Design the mount for a forward-looking sonar under the bow of an underwater survey vehicle. The sonar is 63 mm wide, 90 mm long and 40 mm high, weighs 440 g and looks 10° down; each side has two M4 threads, 28 mm ahead of its centre and 10 mm behind. It hangs from a frame plate, whose flat underside has two holes for M5 screws, 18 mm to each side of the centre line. From the point midway between those holes, the sonar's centre is 41 mm aft and 33 mm down. Its cable leaves the top near the aft end and must rise freely. All this sits in an opening in the hull's floor, 88 mm wide, from 27 mm ahead of the screws to 95 mm behind them. Allow for a snatch of three times the sonar's weight, 13 N. The mount can be seen from outside. Six a year.

The sonar is held by its sides and the frame is above, so the mount becomes a channel: a roof under the frame and a cheek on each side. I print it in PA12 in one piece and spray it in the hull's colour, as it shows. Folded metal would need corrosion protection.

The cheeks are 7.7 mm thick and stand 63.6 mm apart. A gap of 63 mm would leave the sonar no play, while a print can be 0.3 mm out and the paint takes room too. The M4 screws draw the cheeks onto the sonar. The outside is 79 mm, which leaves 4.5 mm to each side of the opening. Cylindrical M4 heads would take 4 mm of this and all but touch the hull, so the sonar's screws must have button heads, 2.2 mm high, which leave 2.3 mm. Four 4.5 mm holes follow the sonar's 10° slope, so the bracket sets the angle.

The roof is 6 mm thick and takes the two M5 screws from below, before the sonar goes in. It ends well ahead of the sonar's cable, and the cheeks slope down behind it, so the cable rises freely.

Between the roof and the sonar, the cheeks' front edge slopes back by 15 mm, to the line of the M5 screws, so that they end 2 to 7 mm behind the sonar's face. Straight down from the roof's front edge, they would reach 8 to 13 mm ahead of it. At 60° to the side, which many imaging sonars see, they would hide up to 13 x tan 60° = 23 mm of its 63 mm width.

The snatch load acts 41 mm behind the screws: 13 x 0.041 = 0.5 Nm, which is little for this section. The cheeks' free corners are rounded by 8 mm.

The part in OpenSCAD (millimetres):

```openscad
// Chin bracket, in the vehicle's coordinates: x across, y aft, z up.
//
// The point midway between the frame plate's M5 holes, on its underside, is (0, -335, 103).

$fn = 96;
eps = 0.01;

PLATE_Z = 103;
SONAR = [63, 90, 40];
SONAR_AT = [0, -294, 70];
SONAR_TILT = 10;
CHEEK = 7.7;
GAP = SONAR[0] + 0.6;  // between the cheeks, with room for the print's tolerance and the paint
SONAR_SCREWS = [-28, 10];
CHIN_SCREWS = [[-18, -335], [18, -335]];
CLEAR_M4 = 4.5;
CLEAR_M5 = 5.5;
ROOF = 6;
FILLET = 8;
WIDTH = GAP + 2 * CHEEK;

// under the roof, the front edge slopes back behind the sonar's face, out of its view
// the aft slope runs on to a peak above the plate, and is cut off flat at PLATE_Z
cheek = [
    [-350, PLATE_Z + 38 * 19 / 40],
    [-350, 96],
    [-335, 88],
    [-335, 44],
    [-272, 54],
    [-272, 84]
];

module side() {
    intersection() {
        offset(r = -FILLET) offset(delta = FILLET)
            offset(r = FILLET) offset(delta = -FILLET)
                polygon(cheek);
        translate([-400, 0]) square([200, PLATE_Z]);
    }
}

module sonar_holes() {
    translate(SONAR_AT) rotate([SONAR_TILT, 0, 0])
        for (y = SONAR_SCREWS)
            translate([0, y, 0]) rotate([0, 90, 0])
                cylinder(d = CLEAR_M4, h = WIDTH + 2 * eps, center = true);
}

module chin_holes() {
    for (p = CHIN_SCREWS)
        translate([p[0], p[1], PLATE_Z - ROOF - eps])
            cylinder(d = CLEAR_M5, h = ROOF + 2 * eps);
}

difference() {
    rotate([90, 0, 90])
        linear_extrude(height = WIDTH, center = true) side();
    translate([-GAP / 2, -370, 30])
        cube([GAP, 110, PLATE_Z - ROOF - 30]);
    sonar_holes();
    chin_holes();
}
```
